A cover is wanted over the right-hand track of a toy robot, to give it a hip. Measured from the drive axle and the robot's middle plane, a crosswise friction pin enters it 68 mm forward and 46.5 mm up, from a beam face 11.9 mm out. At the rear two friction pins point forward from a beam whose front face is 27.9 mm forward of the axle; they lie 53 mm up, at 24 and 32 mm out. All pins suit 4.9 mm holes, and their beads stand about 7.3 mm in. The track runs from 21 to 59 mm out and needs the room up to 48 mm. A finger may press with 5 N. 50,000 a year, with no painting.

Three pins in two directions fix the cover without screws. A child can still take it off, but not in one pull: the crossed pins lock it, and the beam at the rear is backed by blocks on two upright axles. First the torso and then the hips, cover and all, are lifted off these axles; then the beam can be drawn back off its pins, and the cover slides outward off the nose pin. I mould it in ABS, coloured right through, as a curved skin 1.3 mm thick, and 1.2 mm where it slopes at the nose, that sweeps from a narrow nose to 43 mm out at the rear.

The nose pin enters a 7.4 mm barrel that ends 19.9 mm out, inside the track's inner edge, so it may hang lower than the tread. Over the track nothing may. There the two rear holes sit in a flat bar that hangs from the skin, with its underside at 49.3 mm, about 1 mm above the moving links.

The bar is 7 mm thick, so the pins' beads snap out behind its far face and hold. It also stiffens the skin's rear edge, where a finger would press.

CAD program (build123d, mm):

```python
"""Right hip fairing."""

from functools import cache
from math import radians, tan
from build123d import *

M = 8  # one module of the grid
BEAM_W, BEAM_T = 7.4, 7.8
HOLE, RECESS = 4.9, 6.1
LAND, STRAIGHT = 6.2, 3  # length of a pin hole between its two recesses, and of its middle that has no draft
DRAFT = 0.6
SLOPE = tan(radians(DRAFT))
WALL = 1.3  # panels
UNIT_TOP = 33
RAIL_Z = UNIT_TOP + M / 2
HIP_Y = -2 * M
APRON_BOSS = (-68, 46.5)
CUT, KEEP = Mode.SUBTRACT, Mode.INTERSECT
ALONG_X, ALONG_Y = Rot(0, 90, 0), Rot(-90, 0, 0)  # turn a piece's z that way


def outline(*corners, mode=Mode.ADD):
    """A polygon in the open sketch, its corners given either way round."""
    area = sum(a[0] * b[1] - b[0] * a[1] for a, b in zip(corners, corners[1:] + corners[:1]))
    return Polygon(*(corners if area > 0 else corners[::-1]), align=None, mode=mode)


def span(x0, x1, y0, y1, mode=Mode.ADD):
    """A rectangle in the open sketch, by its sides."""
    return outline((x0, y0), (x1, y0), (x1, y1), (x0, y1), mode=mode)


def strip(a, b, width, mode=Mode.ADD):
    """A round-ended strip in the open sketch, between two centres."""
    return SlotCenterPoint(((a[0] + b[0]) / 2, (a[1] + b[1]) / 2), b, width, mode=mode)


@cache
def pin_hole(length=M, land=LAND):
    """A pin hole along z, with a recess for a collar or lip at each mouth."""
    with BuildPart() as hole:
        with BuildSketch(Plane.XZ):
            outline((0, 0), (HOLE / 2, 0), (HOLE / 2, min(STRAIGHT, land - 1) / 2), (HOLE / 2 + SLOPE * land / 2, land / 2), (RECESS / 2 - 0.02, land / 2),
                    (RECESS / 2, length / 2), (0, length / 2))
            mirror(about=Plane.XZ)
        revolve(axis=Axis.Z)
    return hole.part


def cut(tool, *places):
    """Takes a hole or pocket out of the open part at each place."""
    if places:
        add([place * tool for place in places], mode=CUT)


def hip_section(drop):
    """All that lies under the hip fairing's top, lowered by drop, in y and z from the drive axle."""
    with BuildSketch(Plane.YZ) as section:
        with BuildLine():
            ThreePointArc((-70, 47.6 - drop), (-54, 54.2 - drop), (-26, 56.8 - drop))
            Polyline((-26, 56.8 - drop), (-26, 30), (-70, 30), (-70, 47.6 - drop))
        make_face()
    return section.sketch


def make_left_hip_fairing():
    """A swept wing over the left track, with x outward from the robot's middle plane, and y rearward and z up from the drive axle: a pin barrel along x at its nose, and a bar with two pin holes along y under its rear."""
    inside, nose, rear, row = 1.5 * M + 0.1, APRON_BOSS[0] + 3.3, HIP_Y - 1.5 * M - 0.1, RAIL_Z + 2 * M
    with BuildPart() as piece:
        extrude(hip_section(0), 6 * M, dir=(1, 0, 0))
        extrude(hip_section(WALL), 6 * M, dir=(1, 0, 0), mode=CUT)
        with BuildSketch() as plan:
            with BuildLine():
                Polyline((43, -30.4), (42, rear), (inside, rear), (inside, nose), (inside + BEAM_T, nose))
                RadiusArc((inside + BEAM_T, nose), (43, -30.4), 200)
            make_face()
            fillet(plan.vertices().filter_by(lambda v: v.X > 5 * M), 1.2)
        extrude(amount=8 * M, dir=(0, 0, 1), mode=KEEP)
        with BuildSketch(Plane.YZ.offset(inside)):
            with Locations(APRON_BOSS):
                Circle(BEAM_W / 2)
                outline((0, 0), (BEAM_W / 2, 0), (3.8, 4.2), (0, BEAM_W / 2))
        extrude(amount=BEAM_T)
        with BuildSketch(Plane.XZ.offset(-rear)):
            strip((3 * M, row), (4 * M, row), BEAM_W)
            span(3 * M - BEAM_W / 2, 4 * M + BEAM_W / 2, row, row + 3)
        extrude(amount=7)
        cut(pin_hole(), Pos(2 * M, *APRON_BOSS) * ALONG_X)
        cut(pin_hole(), *[Pos(x, HIP_Y - 2 * M, row) * ALONG_Y for x in (3 * M, 4 * M)])
    return piece.part


result = mirror(make_left_hip_fairing(), Plane.YZ)
```
